On each side of a pool cleaner an acetal pinion needs a bearing (60,000 a year) that also lines up the sealed motor box with the side frame. Distances are from the machine's centre plane: the box wall is at 122.5 mm and its round seal boss, 24 mm across, ends at 127.5 mm; the frame, from 137 to 149.5 mm, has a hole that widens outward from 28.2 to 28.5 mm, with two keyways 3 mm wide, 1.3 mm deep and 5 mm long at its outer face. The pinion's hub, 22.5 mm across at the teeth and 22 mm at its inner end, enters from outside as far as 128.3 mm, and its teeth begin at 152 mm. The pinion sits on the motor's shaft and cross pin with at least 0.4 mm of play each way, and it turns at 115 rpm with up to 138 N across it at 160 mm, in sandy water without grease.

An acetal hub wears badly against its own kind, so the bush is HDPE: a different plastic, slippery when wet and tough against grit.

Two bores in one moulding do the lining up. The inner one, 24.3 mm, slides 4 mm over the box's seal boss; the outer one, which widens with the hub from 22.3 to 22.8 mm, carries the pinion. With 0.11 mm of clearance round the boss and 0.15 mm round the hub, shaft and gear therefore share one axis to within about 0.3 mm, whatever the box's own screws allow, and the pinion's play on the shaft takes that up.

The pinion's load hangs outside the bearing, so the pressure peaks at the outer end. Over about 23 mm of length, 138 N gives 0.3 MPa on average and about 1.6 MPa at that end, and only in a jam.

A 33 mm flange, 2.2 mm thick, stops the bush on the frame and leaves 0.3 mm to the teeth. Two keys stop it turning. Chamfers at both mouths help it over the boss and the hub into it.

CAD program (build123d, mm):

```python
"""Drive bush. Pushed through the side frame, it slides over the motor box's seal boss and so brings the shaft into line with the pinion"""

from math import acos, cos, radians, tan
from build123d import *

DRAFT = tan(radians(1))
LOW_DRAFT = tan(radians(0.6))  # ribs, bores and deep hidden walls
GEAR_IN = 152
PINION_HUB = 22
PINION_IN = 128.3
SLEEVE_D, SLEEVE_IN = 28, 123.5  # of the drive bush
FRAME_OUT = 149.5
BOX_X = 122.5
SEAL_D = 18
LEAD_IN = 0.8
SEAL_BOSS = SEAL_D + 6
SEAL_TOP = BOX_X + 4.2


def corners(points, grow=0):
    """A counter-clockwise outline of (x, y) or (x, y, radius), moved outward by grow."""
    moved = []
    for a, b, c in zip([points[-1], *points], points, [*points[1:], points[0]]):
        p, u, v = Vector(*b[:2]), (Vector(*b[:2]) - Vector(*a[:2])).normalized(), (Vector(*c[:2]) - Vector(*b[:2])).normalized()
        turn = u.cross(v).Z
        if abs(turn) > 1e-9:
            radius = max(b[2] + grow * (1 if turn > 0 else -1), 0.3) if len(b) > 2 else 0
            moved.append((p + Vector(u.Y + v.Y, -u.X - v.X) * (grow / (1 + u.dot(v))), u, v, radius))
    return moved


def outline(points, grow=0):
    runs = []
    for p, u, v, radius in corners(points, grow):
        half = acos(u.dot(v)) / 2
        runs.append((p - u * radius * tan(half), p + (v - u).normalized() * radius * (1 / cos(half) - 1), p + v * radius * tan(half)))
    edges = []
    for (a, m, b), after in zip(runs, [*runs[1:], runs[0]]):
        edges += [Edge.make_three_point_arc(a, m, b)] if (a - b).length > 1e-6 else []
        edges += [Edge.make_line(b, after[0])] if (b - after[0]).length > 1e-6 else []
    return Wire(edges)


def oblong(x0, x1, y0, y1, radius=0):
    return [(x, y, radius)[: 3 if radius else 2] for x, y in ((x0, y0), (x1, y0), (x1, y1), (x0, y1))]


def prism(points, z0, z1, grow=0, draft=0, on=Plane.XY):
    """An outline drawn from z0 to z1. With draft it narrows on the way."""
    first = outline(points, grow).moved(Pos(0, 0, z0))
    if not draft:
        return on * Solid.extrude(Face(first), (0, 0, z1 - z0))
    return on * Solid.make_loft([first, outline(points, grow - draft * abs(z1 - z0)).moved(Pos(0, 0, z1))], ruled=True)


def post(x, y, z0, z1, d, draft=0, on=Plane.XY):
    """A round pin from z0 to z1, d across at z1; with draft it is wider at z0."""
    foot, height = Plane((x, y, z0), z_dir=(0, 0, 1 if z1 > z0 else -1)), abs(z1 - z0)
    return on * (Solid.make_cone(d / 2 + draft * height, d / 2, height, foot) if draft else Solid.make_cylinder(d / 2, height, foot))


def turned(profile, x=0, y=0):
    """A profile of (radius, z) or (radius, z, fillet), revolved about an upright axis."""
    return Solid.revolve(Plane.XZ * Face(outline(profile)), 360, Axis.Z).moved(Pos(x, y))


def sleeve(grow, x=0, y=0):
    """The drive bush's outside, with its two keys."""
    keys = prism(oblong(x - 1.5, x + 1.5, y - SLEEVE_D / 2 - 1.5, y + SLEEVE_D / 2 + 1.5), FRAME_OUT, FRAME_OUT - 5 - 5 * abs(grow), abs(grow) * 2, DRAFT)
    return post(x, y, FRAME_OUT, SLEEVE_IN, SLEEVE_D + 2 * grow, LOW_DRAFT) + keys


mouth, bore = SEAL_BOSS / 2 + 0.15, lambda z: PINION_HUB / 2 + 0.15 + LOW_DRAFT * (z - PINION_IN)
step, face = SEAL_TOP + LEAD_IN + 0.8, GEAR_IN - 0.3
with BuildPart() as bush:
    add([sleeve(0), post(0, 0, FRAME_OUT, face, 33)])
    add(turned([(0, SLEEVE_IN), (mouth + 0.6, SLEEVE_IN), (mouth, SLEEVE_IN + LEAD_IN), (mouth - 0.05, step), (bore(step), step), (bore(face - 0.5), face - 0.5), (bore(face) + 0.5, face), (0, face)]), mode=Mode.SUBTRACT)

result = bush.part
```
